Behind the wearer's back sits the electronics of a walking trainer, and it needs a housing that lifts off for service. Measure from the centre of the back plate's rear face. M3 nuts wait 79.5 mm either side in two flanges of an inner frame: one flange is level, 75 mm below, with its nuts 55 mm back; the other starts 76 mm above and falls 10 degrees to the rear, with its nuts 19 mm along. Leads reach 78 mm back. Handles leave 256 mm between them, and close to the plate the washers of two pairs of screws leave 252 mm. The housing carries a 16 mm stop button on top, 57 mm along the slope; on the left a 16 mm power button, 3 mm below centre and 43 mm back, and an 8 mm charging socket, 6 mm above and 23 mm back; and underneath two 12 mm leg sockets, 94 mm either side and 13 mm back. Inside are a 48 V, 192 Wh lithium battery, 150 mm wide, and boards that give off heat. It is used indoors, at 100 a year.

I make one open-fronted shell that slides forward over the inner frame, so four M3 screws release it. Sintered PA12 suits 100 a year and lets every opening be formed with the shell. The ordinary grade goes on burning once lit, though, and this shell encloses a lithium battery on the wearer's back. So I choose a flame-retardant sintered PA12, rated UL 94 V-0 at 3 mm: it goes out within 10 seconds once the flame is taken away, and drips nothing that burns.

It is 250 mm wide, which leaves 3 mm to each handle and 1 mm to the washers, and 91 mm deep, which leaves 10 mm behind the leads. The walls are 3 mm, because the stop button gets struck by hand and the leg plugs are pulled at the floor. The plastic's rating asks for that thickness too; only under the four screw heads is it thinner, 1.5 mm, and there it is clamped against the frame. The roof follows the frame's 10 degree slope, so the flange backs it near the plate. The rear corners have a 35 mm radius, so that they don't catch.

Five slanted slots in each side, 26 × 2.6 mm, let the warm air out and are too narrow for a finger. The screws sit in 7 mm recesses, 1.5 mm deep, and their 3.8 mm holes give the printed shell some play on the nuts. It is smoothed and thinly painted, as the rating is the bare plastic's.

CAD program (build123d, mm):

```python
"""Box shell. X runs to the wearer's right, Y up and Z to the rear; Z = 0 is the back plate's front face, so its rear face lies at Z = BACK_T."""

import math
from build123d import *

BACK_T = 10
BOX_W, BOX_FLOOR, BOX_ROOF, BOX_DEPTH, BOX_SLOPE, BOX_R, BOX_WALL = 250, -78, 79, 91, 10, 35, 3  # flame-retardant PA12, rated V-0 at this wall
VENT_Z, VENT_Y, VENT_PITCH, VENT_COUNT = 49, 22, 6, 5
JACK_AT, POWER_AT, STOP_BUTTON_Z, SOCKET_X, SOCKET_Z = (6, 33), (-3, 53), 67, 94, 23
SHELL_SCREW_X, SHELF_NUT, ROOF_NUT, SHELL_SINK = 79.5, 55, 19, 1.5  # the battery slides out between the nuts
STAND = (Align.CENTER, Align.CENTER, Align.MIN)


def sin(angle):
    return math.sin(math.radians(angle))


def cos(angle):
    return math.cos(math.radians(angle))


ROOF_Y = BOX_ROOF - BOX_WALL / cos(BOX_SLOPE)
ROOF = Plane((0, ROOF_Y, BACK_T), (-1, 0, 0), (0, cos(BOX_SLOPE), sin(BOX_SLOPE)))  # the inside of the box's roof, Y to the rear


def path(corners, closed=False):
    """Edges through corners (x, y), each rounded by its third number."""
    points, edges, last = [Vector(*c[:2]) for c in corners], [], None
    for k, (point, corner) in enumerate(zip(points, corners)):
        enter = leave = point
        if len(corner) > 2:
            back, on = (points[k - 1] - point).normalized(), (points[(k + 1) % len(points)] - point).normalized()
            half = back.get_angle(on) / 2
            enter, leave = (point + way * corner[2] * cos(half) / sin(half) for way in (back, on))
        if last is None:
            first = enter
        else:
            edges.append(Edge.make_line(last, enter))
        if len(corner) > 2:
            edges.append(Edge.make_three_point_arc(enter, point + (back + on).normalized() * corner[2] * (1 / sin(half) - 1), leave))
        last = leave
    return Wire(edges + [Edge.make_line(last, first)] if closed else edges)


def outline(*corners):
    """A face inside corners (x, y) or (x, y, radius)."""
    area = sum(a[0] * b[1] - b[0] * a[1] for a, b in zip(corners, corners[1:] + corners[:1]))
    return Face(path(corners if area > 0 else corners[::-1], closed=True))


def pad(face, start, end, plane=Plane.XY, mode=Mode.ADD):
    """Extrudes a face between two heights over a plane."""
    extrude(plane.offset(start) * face, amount=end - start, dir=plane.z_dir, mode=mode)


def bore(mouths, way, d, depth, lead=0):
    """Holes from their mouths along a way, with a 45 degree lead-in."""
    with Locations(*[Plane(mouth, z_dir=way) for mouth in mouths]):
        Cylinder(d / 2, depth, align=STAND, mode=Mode.SUBTRACT)
        if lead:
            Cone(d / 2 + lead, d / 2, lead, align=STAND, mode=Mode.SUBTRACT)


FROM_ABOVE = Plane((0, 0, 0), (1, 0, 0), (0, -1, 0))  # sketches in (x, z); heights run along -Y


def box_form(inset):
    half, rear = BOX_W / 2 - inset, BACK_T + BOX_DEPTH - inset
    with BuildPart() as form:
        pad(outline((-half, BACK_T - inset), (half, BACK_T - inset), (half, rear, BOX_R - inset), (-half, rear, BOX_R - inset)), -BOX_ROOF - 5, -BOX_FLOOR - inset, FROM_ABOVE)
        split(bisect_by=ROOF.offset(BOX_WALL - inset), keep=Keep.BOTTOM)
        fillet([e for e in form.faces().sort_by(Axis.Y)[-1].edges() if e.center().Z > BACK_T + 1], 5 - inset)
    return form.part


outside, room = box_form(0), box_form(BOX_WALL)
with BuildPart() as shell:
    add(outside)
    add(room, mode=Mode.SUBTRACT)
    split(bisect_by=Plane.XY.offset(BACK_T + 0.4))
    with BuildSketch(Plane.ZY):
        with Locations(*[(VENT_Z, VENT_Y + k * VENT_PITCH) for k in range(VENT_COUNT)]):
            SlotOverall(26, 2.6, rotation=-18)
    extrude(amount=BOX_W, both=True, mode=Mode.SUBTRACT)
    bore([(-BOX_W / 2, *JACK_AT)], (1, 0, 0), 8.2, BOX_WALL)
    bore([(-BOX_W / 2, *POWER_AT)], (1, 0, 0), 16.2, BOX_WALL)  # 16 mm panel buttons
    bore([ROOF.from_local_coords((0, STOP_BUTTON_Z - BACK_T, 0))], ROOF.z_dir, 16.2, BOX_WALL)
    bore([(x, BOX_FLOOR, SOCKET_Z) for x in (-SOCKET_X, SOCKET_X)], (0, 1, 0), 12.2, BOX_WALL)
    for x in (-SHELL_SCREW_X, SHELL_SCREW_X):
        for d, depth in ((3.8, BOX_WALL), (7, SHELL_SINK)):
            bore([(x, BOX_FLOOR, BACK_T + SHELF_NUT)], (0, 1, 0), d, depth)
            bore([ROOF.from_local_coords((x, ROOF_NUT, BOX_WALL))], -ROOF.z_dir, d, depth)

result = shell.part
```
